A steel wiring box hangs under a conveyor's motor with its open side down. We need the cover for it. Behind it are 230 V terminals, so it may come off only with a tool and must be earthed through its own fixing points.

From the middle of the box's rim:

- The rim measures 148 x 64 mm outside.
- Six M3 nuts are fixed in it, at 0 and 60 mm to either side along the length and 24.5 mm to either side across. Their bare metal faces, 6.3 mm in diameter, stand 1.5 mm out from the rim.
- A foam seal, 2.4 mm thick when free, is stuck to the cover and fills the gap to the rim.

A fitter opens it now and then from below. Nothing loads it except the foam. Dry indoor use, 2,000 a year.

The nuts' faces already stop the cover at the right distance and the foam closes the gap, so turned-down edges would add bends without sealing better. A flat plate of 1.5 mm DC01 is enough, laser cut to the rim's 148 x 64 mm with 1.5 mm corners. A flat face also gives the foam an even seat.

Six 3.4 mm holes match the nuts. The 0.4 mm of play lets all six screws start although the nuts' positions scatter a little.

Each screw pulls the plate metal on metal against its nut. This squeezes the foam from 2.4 to 1.5 mm and no further, however hard the fitter tightens, and it carries the earth. The plate is powder coated for the workshop, so the seats of the screws and of the nuts are masked; paint there would insulate the cover. It is tumbled before coating, because fitters handle its edges.

The model, in build123d:

```python
"""Junction lid. z = 0 carries the gasket."""

from math import hypot
from build123d import *

EAST = (1, 0, 0)
NORTH = (0, 1, 0)
UP = (0, 0, 1)
DOWN = (0, 0, -1)
SIDES = (-1, 1)
CLEAR = {3: 3.4, 4: 4.5, 5: 5.5, 6: 6.6, 8: 9}
SHEET = 1.5
BOX_L = 145
BOX_W = 64
LID_L, LID_R, LID_SCREWS = BOX_L + 2 * SHEET, 1.5, [(x, s * 24.5) for x in (-60, 0, 60) for s in SIDES]


def aim(at, way, across=None):
    """A place whose z points along way."""
    return Plane(origin=at, z_dir=way, x_dir=across).location


def outline(points, radius=0.0):
    """A closed outline; radius rounds every corner, a point's third number only that corner."""
    clockwise = sum(a[0] * b[1] - a[1] * b[0] for a, b in zip(points, points[1:] + points[:1])) < 0
    with BuildSketch() as sketch:
        with BuildLine():
            Polyline([p[:2] for p in (points[::-1] if clockwise else points)], close=True)
        make_face()
        for r in sorted({p[2] if len(p) > 2 else radius for p in points} - {0}):
            spots = [p for p in points if (p[2] if len(p) > 2 else radius) == r]
            fillet([v for v in sketch.vertices() if any(hypot(v.X - p[0], v.Y - p[1]) < 0.001 for p in spots)], r)
    return sketch.sketch


def prism(sketch, axis, start, end, mode=Mode.ADD, taper=0.0):
    """Extrudes a sketch, drawn in the other two coordinates in their order, along the axis."""
    plane, way = {"X": (Plane.YZ, EAST), "Y": (Plane.XZ, NORTH), "Z": (Plane.XY, UP)}[axis]
    way = Vector(way)
    extrude(Pos(way * start) * (plane * sketch), abs(end - start), way if end > start else -way, taper=taper, mode=mode)


def turned(profile, mode=Mode.ADD):
    """Revolves (radius, z) points about z."""
    revolve(Plane.XZ * outline(profile), Axis.Z, mode=mode)


def holes(places, way, d, depth, sink=0.0, pilot=None):
    """Holes from places along way, with a 90 degree countersink or a deeper pilot (d, depth) that ends in a drill's point."""
    profile = [(0, 0), (sink / 2, 0), (d / 2, (sink - d) / 2)] if sink else [(0, 0), (d / 2, 0)]
    profile += [(d / 2, depth)]
    profile += [(pilot[0] / 2, depth), (pilot[0] / 2, pilot[1]), (0, pilot[1] + 0.3 * pilot[0])] if pilot else [(0, depth)]
    with BuildPart(mode=Mode.PRIVATE) as tool:
        turned(profile)
    with Locations([aim(p, way) for p in places]):
        add(tool.part, mode=Mode.SUBTRACT)


def rounded(at, w, h, r):
    with BuildSketch() as sketch, Locations(at):
        RectangleRounded(w, h, r)
    return sketch.sketch


with BuildPart() as piece:
    prism(rounded((0, 0), LID_L, BOX_W, LID_R), "Z", -SHEET, 0)
    holes([(*p, 0) for p in LID_SCREWS], DOWN, CLEAR[3], SHEET)

result = piece.part
```
